The lower cover of a servo is aluminium, and bare solder joints hang just above its floor. Something must keep them from touching it.
- Floor of the cover, origin on its centre line, X lengthwise: 11.8 mm wide, ending in a half circle of R5.9 about x −8.2 and in a straight end at x 13.9 with R1.6 corners. A tongue of floor 6.8 mm wide runs on at each end.
- Two motor tags at x −8.2, y ±3.6 mm end 0.7 mm above the floor. Their wires run along X at the same height.
- A circuit board's underside is 3.4 mm above the floor.
- 8.4 V at most.
- Vibration, some grease, and a warm motor nearby.
- It is placed by hand, 5,000 a year, and must not shift.

At 8.4 V almost any film insulates, so toughness against a sharp tag decides the thickness. I take PET film 0.2 mm thick. It leaves 0.5 mm of air under the tags, where a thick pad would touch them.

The film is self-adhesive, so it can't creep under vibration and needs no clip or screw. A flat sheet with one closed outline is cut on a steel-rule die, which costs little to make.

The outline follows the main floor, without the tongues, 0.3 mm inside its walls: 11.2 mm wide, with an R5.6 round end and a straight end at x 13.6. The gap lets a worker lay it flat without an edge riding up the wall. The round end also shows which way it goes.

The model, in FreeCAD:

```python
"""Insulator."""

import math

import FreeCAD as App
import Part
from FreeCAD import Vector

MOTOR_X = -8.2
BOARD_ROOM_WIDTH = 11.8
POCKET_R = 1.6
TRAY_END = 13.9
INSULATOR_THICK, INSULATOR_GAP = 0.2, 0.3


def tray(inset=0):
    half = BOARD_ROOM_WIDTH / 2 - inset
    end = TRAY_END - inset
    x, y = end - POCKET_R, half - POCKET_R
    d = POCKET_R * math.sqrt(0.5)
    outline = [
        Part.LineSegment(Vector(MOTOR_X, -half, 0), Vector(x, -half, 0)),
        Part.Arc(Vector(x, -half, 0), Vector(x + d, -y - d, 0), Vector(end, -y, 0)),
        Part.LineSegment(Vector(end, -y, 0), Vector(end, y, 0)),
        Part.Arc(Vector(end, y, 0), Vector(x + d, y + d, 0), Vector(x, half, 0)),
        Part.LineSegment(Vector(x, half, 0), Vector(MOTOR_X, half, 0)),
        Part.Arc(Vector(MOTOR_X, half, 0), Vector(MOTOR_X - half, 0, 0), Vector(MOTOR_X, -half, 0)),
    ]
    return Part.Face(Part.Wire([e.toShape() for e in outline]))


outline = tray(INSULATOR_GAP)
sheet = outline.extrude(Vector(0, 0, INSULATOR_THICK))

result = sheet
Part.show(result)
```
